Two upright walls carry the force of a C-frame press; this is the right one. Points are y/z in mm, from the stand's front face and the ground.

The ram, at y 200, presses with 9.8 kN and peaks at 20 kN; this part takes half. Its bending may open the throat 0.05 mm at 9.8 kN. Keep y 60–350, z 750–1250 free.

The base's top is z 643.4, the bed's z 750, the head plate's underside z 1250. A bolster on the bed overhangs this part. 1.9 mm covers end at y 60 (R18 above, R60 below), y 715, z 1950.

M5 cover screws: 85/1286–1904 every 206; top y 160, 420, 680; rear z 735, 870, 930–1882 every 238.

Lifting-eye spigots, 25 mm: 405/1456, 485/1456. Guard, M6: 402.5/758, 402.5/1193. Resistor, M4, inside: 581/802, 581/978. Earths, M6: 650/780, 680/705. Signal light: cable 130/1473, M4 22 either side. Grease gun: 200/1650. Yearly: 150.

One C-shaped plate carries the force from head to bed with no joint in its path. It is laser-cut from 12.7 mm S235 and welded into the frame.

Behind the throat it is 363 mm deep. The force acts 331.6 mm ahead of that column's middle, so a 10 kN peak gives 3,316,000 / 279,000 + 10,000 / 4,610 = 14 MPa. Stiffness decides the depth: at 4.9 kN the column opens the throat by about 0.03 mm. The throat's corners have 6 mm radii, since a sharp corner would concentrate stress. They reach up to 1.3 mm into the rear corners of the space to be kept free, so the part as drawn misses that need, though they touch nothing: the bolster ends at y 340, 4 mm before they begin. The radii must come down to 1.9 mm, which ends them at z 749.9 and 1250. Even if so tight a corner raises the 14 MPa sixfold, that is 84 MPa, and S235 yields at 235.

The lower edge of the throat is at z 748, 2 mm under the bed's top, so the bolster rests on the bed alone. Front of the head, top and rear are set back 1.9 mm for the covers.

Lid and rear covers screw into M5 threads in the plate's edges, with 3.8 mm of metal either side. Small holes and threads are drilled in a jig.

The part in FreeCAD (millimetres):

```python
"""Right side plate."""

import FreeCAD as App
import Part
from FreeCAD import Vector

SIDES = (-1, 1)
UP, BACK = Vector(0, 0, 1), Vector(0, 1, 0)
LEFT, RIGHT = Vector(-1, 0, 0), Vector(1, 0, 0)
PITCH = {3: 0.5, 4: 0.7, 5: 0.8, 6: 1, 8: 1.25, 10: 1.5, 12: 1.75, 16: 2}
CLEAR = {3: 3.4, 4: 4.5, 5: 5.5, 6: 6.6, 8: 9, 10: 11, 12: 13.5, 16: 18}
sheet = 1.9  # covers
stand_top = 618
frame_front, frame_rear, height = 60, 715, 1950
side_t = 12.7
side_rear = frame_rear - sheet
base_t = 25.4
base_top = stand_top + base_t
throat, axis_y = 150, 200
throat_y = axis_y + throat
bed_top = 750
bed_proud = 2
head_bottom, chin_r, brow_r = 1250, 60, 18
switch_cover_zs = (735, 870)
cover_screw_y, cover_screw_zs = 85, [1286 + 206 * i for i in range(4)]
lid_screw_ys, edge_thread = (160, 420, 680), 12
rear_screw_zs = [930 + 238 * i for i in range(5)]
eye_z = 1456
boss_spigot = 25
right_eyes = (405, 485)  # the centre of gravity lies between the four eyes
frame_earth, site_earth = (650, 780), (680, 705)  # in the right side plate
stroke = 200
overtravel = 15
nose_flange = 16
nose_bottom = head_bottom - nose_flange
bush_l = 100
bush_seat = 14
nose_top = nose_bottom + bush_seat + bush_l
lower_buffer_h = 20
ram_head_h = 60
ram_head = nose_top + lower_buffer_h + overtravel + stroke
ram_top = ram_head + ram_head_h
nut_flange = 14
nipple_z, grease_hole = ram_top + nut_flange / 2, 20  # a nut on the ram is greased through this hole, with the ram at the top of its stroke
tower_y = 130
tower_z = 1473
tower_circle = 44
tower_way = 14  # cable hole behind the foot
profile, guard_h, rear_guard_h = 35, 675, 635
guard_top = stand_top + guard_h
rear_guard_bottom, rear_guard_y = guard_top - rear_guard_h, throat_y + profile / 2
guard_tie_zs = (100, 535)
resistor_y, resistor_z = 581, 890  # on the side plate, in the column's rising air
resistor_holes, resistor_thread = [s * 88 for s in SIDES], 7


def across(points, width):
    """A plate through corners (y, z) or (y, z, radius), centred on x = 0."""
    corners = [Vector(-width / 2, p[0], p[1]) for p in points]
    plate = Part.Face(Part.makePolygon(corners + corners[:1])).extrude(Vector(width, 0, 0))
    for y, z, radius in (p for p in points if len(p) == 3):
        corner = Vector(0, y, z)
        plate = plate.makeFillet(radius, [e for e in plate.Edges if e.CenterOfMass.distanceToPoint(corner) < 0.01])
    return plate


def drill(points, outward, d, depth):
    """Holes from each point, against the outward direction."""
    return [Part.makeCylinder(d / 2, depth, p, outward * -1) for p in points]


def core(d):
    """The tap drill of a thread."""
    return round(d - PITCH[d] + 0.01, 1)


def tap(points, outward, d, depth):
    """Blind threads, with the core hole three pitches deeper."""
    return drill(points, outward, d, depth) + drill(points, outward, core(d), depth + 3 * PITCH[d])


def outside(y, z):
    return Vector(side_t / 2, y, z)


front, top, jaw, sill = frame_front + sheet, height - sheet, head_bottom + sheet, bed_top - bed_proud

tower_holes = [outside(tower_y + s * tower_circle / 2, tower_z) for s in SIDES]
lid_threads = [Vector(0, y, top) for y in lid_screw_ys]
rear_threads = [Vector(0, side_rear, z) for z in (*switch_cover_zs, *rear_screw_zs)]
resistor_threads = [Vector(-side_t / 2, resistor_y, resistor_z + z) for z in resistor_holes]

plate = across([(frame_front, base_top), (side_rear, base_top), (side_rear, top, 3), (front, top, brow_r - sheet),
                (front, jaw, chin_r - sheet), (throat_y, jaw, 6), (throat_y, sill, 6), (frame_front, sill)], side_t)

holes = drill([outside(cover_screw_y, z) for z in cover_screw_zs], RIGHT, CLEAR[5], side_t)
holes += tap(lid_threads, UP, 5, edge_thread)
holes += tap(rear_threads, BACK, 5, edge_thread)
holes += drill([outside(rear_guard_y + profile, rear_guard_bottom + z) for z in guard_tie_zs], RIGHT, 6, side_t)
holes += drill([outside(y, eye_z) for y in right_eyes], RIGHT, boss_spigot, side_t)
holes += drill([outside(tower_y, tower_z)], RIGHT, tower_way, side_t)
holes += drill(tower_holes, RIGHT, 4, side_t)
holes += drill([outside(*frame_earth), outside(*site_earth)], RIGHT, 6, side_t)
holes += drill([outside(axis_y, nipple_z)], RIGHT, grease_hole, side_t)
holes += tap(resistor_threads, LEFT, 4, resistor_thread)

result = plate.cut(holes)
Part.show(result)
```
